The isolation valve of our crystal puller has a water-cooled housing. Design its outer skin, which closes the water space.

Floor and top rim of the housing share one outline, drawn tight round three circles: radius 330 mm at (0, 0), 290 mm at (120, 250) and 330 mm at (0, 500). They are 220 mm apart. The inner wall's outer face lies 30 mm inside that outline, and a level baffle stands out 11 mm from it.

These pass through or end in the skin, with heights above the floor:
- a 57 mm stub at 110 mm and a 28 mm stub at 45 mm, both radial to (0, 0), at -73° and -50° from +x;
- two water nipples of 33 mm at the rear, on x = 0, at 45 and 175 mm.

The water is at 4 bar at most; outside is the air of the hall. All joints must be watertight for good. We build 200 valves a year.

The weak place is the left side. There the outline runs straight for 500 mm, and a flat panel cannot carry pressure as a hoop does. Held along floor and rim, 220 mm apart, it sees 0.4 x 220² / (2 x 10²) = 97 MPa with 10 mm plate. At 6 mm it would be 269 MPa, above the yield of 304L.

The skin's inner face lies 18 mm inside the housing's outline. That leaves 12 mm for the water and 1 mm between skin and baffle, so it slips over the baffle in assembly. Its outer face lies 8 mm inside the outline, which leaves a ledge on floor and rim for the welds.

304L welds well to the rest of the housing and does not rust in the water. The plate is rolled to the outline and closed by one seam. For 200 a year that needs no special tool. The four holes are bored afterwards, to the stubs' and nipples' own diameters, so each can be welded all round.

The part in FreeCAD (millimetres):

```python
"""Valve jacket."""

import math
import FreeCAD as App
import Part
from FreeCAD import Vector

VALVE_Z = 4690  # lid to valve
TUBE_Z = 5000  # valve to receiving tube
THROAT = 400  # bore of neck, valve and tube
KF = {25: (40, 26.2, 28, 24), 50: (75, 52.2, 57, 50)}  # ISO 2861: outside, recess, tube, bore

NIPPLE_D = 33
VALVE = ((0, 0, 330), (120, 250, 290), (0, 500, 330))  # its plan; the gate parks in the rear lobe
VALVE_FLOOR, VALVE_RIM, VALVE_COVER = 35, 25, 30
VALVE_WALL_Z, VALVE_RIM_Z = VALVE_Z + VALVE_FLOOR, TUBE_Z - VALVE_COVER - VALVE_RIM
VALVE_PORTS = ((50, -73, 110), (25, -50, 45))  # KF size, angle, height
VALVE_NIPPLES = ((0, 45), (0, 175))
VALVE_SKINS = ((30, 42), (8, 18))


def polar(r, angle):
    return Vector(r * math.cos(math.radians(angle)), r * math.sin(math.radians(angle)), 0)


def belt(*circles, grow=0):
    """The outline that a belt takes round circles (u, v, r), listed anticlockwise."""
    circles = [(Vector(u, v, 0), r + grow) for u, v, r in circles]
    pairs = list(zip(circles, circles[1:] + circles[:1]))
    normals = [
        math.degrees(math.atan2((q - p).y, (q - p).x) - math.acos((r - s) / (q - p).Length))
        for (p, r), (q, s) in pairs
    ]
    edges = []
    for k, ((p, r), (q, s)) in enumerate(pairs):
        start = normals[k - 1]
        sweep = (normals[k] - start) % 360
        edges.append(Part.makeCircle(r, p, Vector(0, 0, 1), start, start + sweep))
        edges.append(Part.makeLine(p + polar(r, normals[k]), q + polar(s, normals[k])))
    return Part.Face(Part.Wire(edges))


def valve_plan(outer, inner):
    """A band between two distances from the valve's edge."""
    return belt(*VALVE, grow=-outer).cut(belt(*VALVE, grow=-inner))


def valve_skin(outer, inner):
    skin = valve_plan(outer, inner).extrude(Vector(0, 0, VALVE_RIM_Z - VALVE_WALL_Z))
    for size, angle, z in VALVE_PORTS:
        skin = skin.cut(Part.makeCylinder(KF[size][2] / 2, THROAT, Vector(0, 0, z), polar(1, angle)))
    return skin


result = valve_skin(*VALVE_SKINS[1])
for x, z in VALVE_NIPPLES:
    result = result.cut(Part.makeCylinder(NIPPLE_D / 2, 900 - 600, Vector(x, 600, z), Vector(0, 1, 0)))

Part.show(result)
```
